- The piece turns with a robot joint's output and passes its torque to the next arm piece.
- Datum: the joint housing's output face is z = 0; +z points into the joint.
- Inside, a bearing ring starts at z = 4 and a reducer cup follows from z = 19 to 24. Both have a 19 mm bore and must run true to each other. The cup has 16 M4 threads on a 20 mm radius.
- Outside, the next piece has a 75 mm socket, 9 mm deep, with its mouth at z = -0.5. Sixteen M3 screws come in radially, 4.3 mm from the mouth.
- A seal lip for 75 mm runs at z = 0.5 to 3.5.
- A cable tube of 13.98 mm outside diameter starts at z = 3 on the axis and turns with this piece.
- Worst torque: 144 N m.
- 150 needed yearly.

Every working surface is round and shares one axis, so the flange is turned from 6061-T6 bar, then drilled and tapped.

A long 18.98 mm pilot reaches to z = 23.5. It passes through the bearing ring into the reducer cup, so one diameter centres both. Its 14 mm bore takes the cable tube, which is bonded in.

The 5 mm web is clamped by 16 M4 screws. At 144 N m each must pass 144,000 / 20 / 16 = 450 N by friction, which needs about 3 kN of clamping at a friction of 0.15. An M4 screw gives that.

The 74.96 mm rim does two jobs: it is the spigot in the next piece's socket and the track for the seal. It is 7 mm thick, so the radial M3 screws find full threads at 240 N each. The 61 mm hollow leaves room for the M4 heads and the leads.

Bare aluminium is too soft for the seal's track: the lip and the dust under it would wear a groove, and the seal would leak. So the rim's outside is hard-anodised, 0.025 mm thick, and polished, with all else masked. About half of the coat grows outward, so the rim is turned to about 74.935 mm and comes to 74.96 mm with its coat. That keeps 0.04 mm of play in the 75 mm socket.

CAD program (CadQuery, mm):

```python
"""Large output flange. Joins the output bearing to the next link's neck."""

import cadquery as cq

CLEAR = {2.5: 2.9, 3: 3.4, 4: 4.5, 5: 5.5, 6: 6.6, 8: 9, 10: 11}
SLIP = 0.04  # comes off a spigot that slides into its bore
LEAD = 0.5  # lead-in chamfer

spigot = 75  # diameter of the output flange and of the port's socket
dish = 61  # hollow of the output flange
ring_screws = 16
race_end = 19
output_circle = 20
output_screws = 16

GAP = 0.5  # between links that turn on each other
SOCKET = 9
RING_AT = 4.3
OUTPUT_FACE, OUTPUT_WEB, FLEX_BOSS = 4, 5, 5
PILOT_D, PILOT_SLIP = 19, 0.02  # g6; the output flange's pilot centres both the output bearing and the flexspline
CONDUIT_END = 14

pilot_end = race_end + FLEX_BOSS - 0.5
rim, end, floor = (spigot - SLIP) / 2, -GAP - SOCKET, OUTPUT_FACE - OUTPUT_WEB  # the rim is hard-anodised for the seal; this is its size with the coat
pilot, seat = (PILOT_D - PILOT_SLIP) / 2, CONDUIT_END / 2

# Corners (r, z) of a turned piece.
profile = [
    (seat, floor + 0.3),
    (seat + 0.3, floor),
    (dish / 2, floor),
    (dish / 2, end + LEAD),
    (dish / 2 + LEAD, end),
    (rim - LEAD, end),
    (rim, end + LEAD),
    (rim, OUTPUT_FACE - LEAD),
    (rim - LEAD, OUTPUT_FACE),
    (pilot, OUTPUT_FACE),
    (pilot, pilot_end - LEAD),
    (pilot - LEAD, pilot_end),
    (seat + 0.2, pilot_end),
    (seat, pilot_end - 0.2),
]
part = cq.Workplane("XZ").polyline(profile).close().revolve(360, (0, 0, 0), (0, 1, 0))

output_holes = (
    cq.Workplane("XY", origin=(0, 0, OUTPUT_FACE))
    .polarArray(output_circle, 0, 360, output_screws)
    .circle(CLEAR[4] / 2)
    .extrude(-OUTPUT_WEB)
)
part = part.cut(output_holes)

ring_hole = (
    cq.Workplane("YZ", origin=(spigot / 2, 0, -GAP - RING_AT))
    .circle(3 / 2)
    .extrude(-((spigot - dish) / 2 + 0.5))
)
for k in range(ring_screws):
    part = part.cut(ring_hole.rotate((0, 0, 0), (0, 0, 1), (180 + 360 * k) / ring_screws))

result = part
```
